This is the outer body of the last link in a gold-coloured bracelet, on the side where the clasp hangs; 600 are needed a year, at a price that rules out solid gold. At one end it turns on a 0.7 mm pin that runs across the row, 1.2 mm below the face. On that pin the next link has two knuckles, 1.5 mm across and 1.1 mm wide, centred 1.2 mm to each side of the middle line, and the joint goes from straight to 32° of curl toward the skin. A 0.3 mm pierced plate closes the back, 1.0 mm below the pin's axis. At the free end a ring of 0.6 mm wire, 3 mm outside, must lie flat on the middle line and pass on a 30 N tug; it is threaded in after the plate is fixed. A snag can put 96 N on the pin. The link may be 11 mm wide, and it touches skin all day.

One end must hinge out of sight and the other must hold a ring, so I cast both into one hollow shell of phosphor bronze, which is free of nickel and can be gold-plated.

At the hinge a single tongue, 1.1 mm wide and 1.5 mm across, stands between two pockets for the neighbour's knuckles. Its eye has 1.1 × 0.75 = 0.825 mm², so 96 N gives 116 MPa. The end is square above the pin and mitred 16° below, half of the joint's curl.

At the free end a lug, 0.4 × 1.0 mm, stands inside the ring's bore, with a groove behind it in the end wall. The groove is 0.7 mm wide for the 0.6 mm wire and 0.75 mm high, so the ring can be threaded in above the fixed plate. The lug only keeps the ring captive; laser welds where the wire enters the wall carry the tug.

The back is open and the walls slope at 30°, so that the core draws.

The part in FreeCAD (millimetres):

```python
"""Clasp end shell."""

import FreeCAD as App
import Part
from FreeCAD import Vector
from math import degrees, radians, sin, tan

END = [(-3.8, 4.9, 3.5), (-6.2, 1.4, 4), (-6, -1.8, 4), (-2.8, -5, 4), (5.7, -2.9, 3), (6.6, 1.1, 3.5), (3.9, 4, 4)]
LARGE_L = 11.4
DEPTH, FACE, EDGE_R = 2.5, 1.2, 0.1  # a link's depth, and its face's height above the pins
RIM = 0.55
FACE_T = 1
WALL_DRAFT = 30  # the wall thickens from the rim to the face
BARK_SLANT, BARK_PITCH, BARK_MARGIN = -19, 0.38, 0.3
CUT_L, CUT_W, CUT_DEPTH = 2.4, 0.28, 0.05
MOST_BEND = 32
KNUCKLE_D, KNUCKLE_PLAY, SIDE_PLAY = 1.5, 0.15, 0.1
TONGUE_W, CHEEK_W = 1.1, 1.1  # this link's tongue turns between the cheeks, the next link's two knuckles
NECK = TONGUE_W + 2 * (SIDE_PLAY + CHEEK_W)
PIN_HOLE = 0.75
PIN_L = 2.9
PIN_END = PIN_L - NECK / 2
GRILLE_T = 0.3
SKIN = FACE - DEPTH  # the side of a grille that is worn
BACK = SKIN + GRILLE_T  # of a shell
ROOM_H = FACE - CUT_DEPTH - FACE_T - BACK
MITRE = -SKIN * tan(radians(MOST_BEND / 2))  # how far a frame stands back from the pin
SMALL_RING = 3
WIRE = 0.6
LUG_L, LUG_W, LUG_H = 0.4, 1, 1.5  # an end eye lies round this lug
GROOVE_W, GROOVE_H, EYE_SUNK = 0.7, 0.75, 0.45  # in the end wall; the eye is threaded through it above the grille, the pierced plate
GROOVE_R = (SMALL_RING - WIRE - GROOVE_W) / 2  # its inner side


def rounded(corners, z=0, inset=0):
    """An outline through rounded corners, and inset."""
    arcs = []
    points = [Vector(x, y, z) for x, y, _ in corners]
    for k, corner in enumerate(points):
        back = (points[k - 1] - corner).normalize()
        ahead = (points[(k + 1) % len(points)] - corner).normalize()
        inward = (back + ahead).normalize()
        half = back.getAngle(ahead) / 2
        radius = corners[k][2] - inset
        tip = corner + inward * (inset / sin(half))
        start = tip + back * (radius / tan(half))
        middle = tip + inward * (radius / sin(half) - radius)
        end = tip + ahead * (radius / tan(half))
        arcs.append(Part.Arc(start, middle, end))
    edges = []
    for k, arc in enumerate(arcs):
        following = arcs[(k + 1) % len(arcs)]
        edges.append(arc.toShape())
        edges.append(Part.LineSegment(arc.EndPoint, following.StartPoint).toShape())
    return Part.Wire(edges)


def sloping(base, top):
    """A solid with sloping walls between two rounded outlines."""
    faces = [Part.Face(base), Part.Face(top)]
    for low, high in zip(base.Edges, top.Edges):
        a, b = [low.valueAt(t) for t in (low.FirstParameter, low.LastParameter)]
        c, d = [high.valueAt(t) for t in (high.FirstParameter, high.LastParameter)]
        if isinstance(low.Curve, Part.Circle):
            turn = degrees(low.LastParameter - low.FirstParameter)
            slope = Part.LineSegment(a, c).toShape()
            faces.append(slope.revolve(low.Curve.Center, Vector(0, 0, 1), turn))
        else:
            faces.append(Part.Face(Part.makePolygon([a, b, d, c, a])))
    return Part.makeSolid(Part.Shell(faces))


def random_numbers(seed):
    """Repeatable numbers from 0 to 1, by the Mersenne Twister."""
    size, mask = 624, 0xFFFFFFFF
    state = [19650218]
    for i in range(1, size):
        state.append((1812433253 * (state[-1] ^ (state[-1] >> 30)) + i) & mask)
    i = 1
    for step in range(2 * size - 1):
        mix = state[i - 1] ^ (state[i - 1] >> 30)
        if step < size:
            state[i] = ((state[i] ^ (mix * 1664525)) + seed) & mask
        else:
            state[i] = ((state[i] ^ (mix * 1566083941)) - i) & mask
        i += 1
        if i == size:
            state[0] = state[-1]
            i = 1
    state[0] = 0x80000000

    def words():
        while True:
            for k in range(size):
                y = (state[k] & 0x80000000) | (state[(k + 1) % size] & 0x7FFFFFFF)
                state[k] = state[(k + 397) % size] ^ (y >> 1) ^ (0x9908B0DF if y & 1 else 0)
                y = state[k]
                y ^= y >> 11
                y ^= (y << 7) & 0x9D2C5680
                y ^= (y << 15) & 0xEFC60000
                yield y ^ (y >> 18)

    word = words()
    while True:
        high = next(word) >> 5
        low = next(word) >> 6
        yield (high * 67108864 + low) / 9007199254740992


def graver_cut(half, belly):
    """A pyramid that points down from a slender four-cornered base."""
    base = [Vector(-half, 0, 0), Vector(belly, -CUT_W / 2, 0), Vector(half, 0, 0), Vector(belly, CUT_W / 2, 0)]
    tip = Vector(belly, 0, -CUT_DEPTH)
    outlines = [base] + [[base[k], base[k - 1], tip] for k in range(4)]
    faces = [Part.Face(Part.makePolygon(points + points[:1])) for points in outlines]
    return Part.makeSolid(Part.Shell(faces))


def bark(field):
    """Graver cuts of uneven length, in slanting rows across a field of the face."""
    chance, cuts = random_numbers(1), []

    def uniform(low, high):
        return low + (high - low) * next(chance)

    rows = round(LARGE_L / 2 / BARK_PITCH)
    for row in range(-rows, rows):
        line = Part.LineSegment(Vector(-LARGE_L, row * BARK_PITCH, 0), Vector(LARGE_L, row * BARK_PITCH, 0)).toShape()
        line = line.rotated(Vector(0, 0, 0), Vector(0, 0, 1), BARK_SLANT)
        for span in field.common(line).Edges:
            length = span.Length
            count = max(round(length / CUT_L + uniform(-0.7, 0.7)), 1)
            ends = [0, *((k + uniform(-0.3, 0.3)) / count for k in range(1, count)), 1]
            for a, b in zip(ends, ends[1:]):
                half = length * (b - a) / 2 - CUT_DEPTH
                belly = half * uniform(-0.4, 0.4)
                place = span.valueAt(span.FirstParameter + length * (a + b) / 2) + Vector(0, 0, FACE)
                turn = BARK_SLANT + uniform(-3, 3)
                cut = graver_cut(half, belly)
                cut.Placement = App.Placement(place, App.Rotation(Vector(0, 0, 1), turn))
                cuts.append(cut)
    return cuts


# The outside of the shell: its end is square before the pin and mitred behind it, and carries a tongue
blank = Part.Face(rounded(END, BACK)).extrude(Vector(0, 0, FACE - BACK))
profile = [(0, DEPTH), (0, 0), (-MITRE, SKIN), (DEPTH, SKIN), (DEPTH, DEPTH), (0, DEPTH)]
beyond_pin = Part.Face(
    Part.makePolygon([Vector(LARGE_L / 2 + x, -LARGE_L, z) for x, z in profile])
).extrude(Vector(0, 2 * LARGE_L, 0))
tongue = Part.makeCylinder(KNUCKLE_D / 2, TONGUE_W, Vector(LARGE_L / 2, TONGUE_W / 2, 0), Vector(0, -1, 0))
face_edges = [edge for edge in blank.Edges if edge.BoundBox.ZMin > 0]
shell = blank.makeFillet(EDGE_R, face_edges).cut(beyond_pin).fuse(tongue)

# A bark face
field = Part.Face(rounded(END, -1, BARK_MARGIN)).extrude(Vector(0, 0, 2))
field = field.cut(
    Part.makeBox(LARGE_L, 2 * LARGE_L, LARGE_L, Vector(LARGE_L / 2 - BARK_MARGIN, -LARGE_L, -LARGE_L / 2))
)
shell = shell.cut(bark(field))

# The middle of the eye at the free end, and the lug
end_line = Part.LineSegment(Vector(0, 0, 0), Vector(-LARGE_L, 0, 0)).toShape()
tip = blank.common(end_line).Edges[0].Length
eye_x = -(tip + SMALL_RING / 2 - EYE_SUNK)
lug = Part.makeBox(2 * LUG_L, LUG_W, LUG_H, Vector(eye_x + GROOVE_R - LUG_L, -LUG_W / 2, BACK))
lug = lug.makeFillet(LUG_L / 2, [edge for edge in lug.Edges if edge.BoundBox.ZLength > LUG_H / 2])
shell = shell.fuse(lug)

# The inside of the shell: a room with sloping walls, and an arched pocket for each knuckle of a neighbour
room = sloping(
    rounded(END, BACK, RIM),
    rounded(END, BACK + ROOM_H, RIM + ROOM_H * tan(radians(WALL_DRAFT))),
)
room = room.cut(
    Part.makeBox(
        LARGE_L + 2 * (MITRE + RIM),
        2 * LARGE_L,
        LARGE_L,
        Vector(LARGE_L / 2 - MITRE - RIM, -LARGE_L, -LARGE_L / 2),
    )
)
pocket_w = CHEEK_W + 2 * SIDE_PLAY
for side in (-1, 1):
    y = side * (NECK - CHEEK_W) / 2 - pocket_w / 2
    pocket = Part.makeCylinder(
        KNUCKLE_D / 2 + KNUCKLE_PLAY, pocket_w, Vector(LARGE_L / 2, y, 0), Vector(0, 1, 0)
    ).fuse(Part.makeBox(DEPTH, pocket_w, ROOM_H, Vector(LARGE_L / 2 - DEPTH / 2, y, BACK)))
    room = room.fuse(pocket)

# The rim of the free end is notched for the eye
groove_top = Vector(eye_x, 0, BACK + GROOVE_H)
down = Vector(0, 0, -1)
groove = (
    Part.makeCylinder(GROOVE_R + GROOVE_W, GROOVE_H, groove_top, down)
    .cut(Part.makeCylinder(GROOVE_R, GROOVE_H, groove_top, down))
    .fuse(
        Part.makeBox(
            2 * RIM,
            SMALL_RING - 2 * WIRE,
            GROOVE_H,
            Vector(eye_x + SMALL_RING / 2 - RIM, WIRE - SMALL_RING / 2, BACK),
        )
    )
)

pin_hole = Part.makeCylinder(PIN_HOLE / 2, LARGE_L, Vector(LARGE_L / 2, PIN_END - LARGE_L, 0), Vector(0, 1, 0))

result = shell.cut(room).cut(groove).cut(pin_hole).removeSplitter()
Part.show(result)
```
